The connecting rod of a small two-stroke engine is aluminium, and the hardened wrist pin must not run in it directly. Design the bearing between them.

The rod's eye is 4.4 mm wide and bored 5.5 mm. A 1 mm oil hole enters it radially at mid-width. The wrist pin measures 3.97 mm. The rod swings 16° to either side on it, up to 500 times a second, and pushes with up to 1,370 N.

The only lubricant is oil carried in the fuel mist. The fitter can't be expected to line up anything by eye. 20,000 a year.

Phosphor bronze runs well on a hardened pin with little oil. The pressure is 1,370 N ÷ (4 × 4.4 mm) = 78 MPa, high but on a short swing of 16°.

The bush is turned and reamed from bar. Outside it is 5.53 mm, a 0.03 mm press in the eye. Pressing closes the 4.00 mm bore by about 0.015 mm, which leaves about 0.015 mm of play on the pin. It is as wide as the rod, 4.4 mm, with small chamfers to start it straight.

A 1 mm hole brings oil to the pin. A groove 1.2 mm wide runs round the outside at mid-width, so oil from the rod's hole reaches the bush's hole however the bush is turned. The groove still leaves 0.6 mm of wall.

The model, in CadQuery:

```python
"""Small end bush."""

import cadquery as cq

TIGHT = 0.03
WRIST_D = 4
ROD_W = 4.4
BUSH_D = 5.5
OIL_HOLE_D = 1

# closes by about 0.015 as it is pressed in, and keeps about 0.015 of play on the pin
bush = (
    cq.Workplane("XY")
    .cylinder(ROD_W, (BUSH_D + TIGHT) / 2)
    .faces("|Z")
    .edges()
    .chamfer(0.15)
    .faces(">Z")
    .workplane()
    .hole(WRIST_D)
)

# oil reaches the bush's hole however it is turned
groove = (
    cq.Workplane("XY", origin=(0, 0, -0.6))
    .circle(BUSH_D)
    .circle((BUSH_D - 0.3) / 2)
    .extrude(1.2)
)

oil_hole = cq.Workplane("YZ").circle(OIL_HOLE_D / 2).extrude(ROD_W)

result = bush.cut(groove).cut(oil_hole)
```
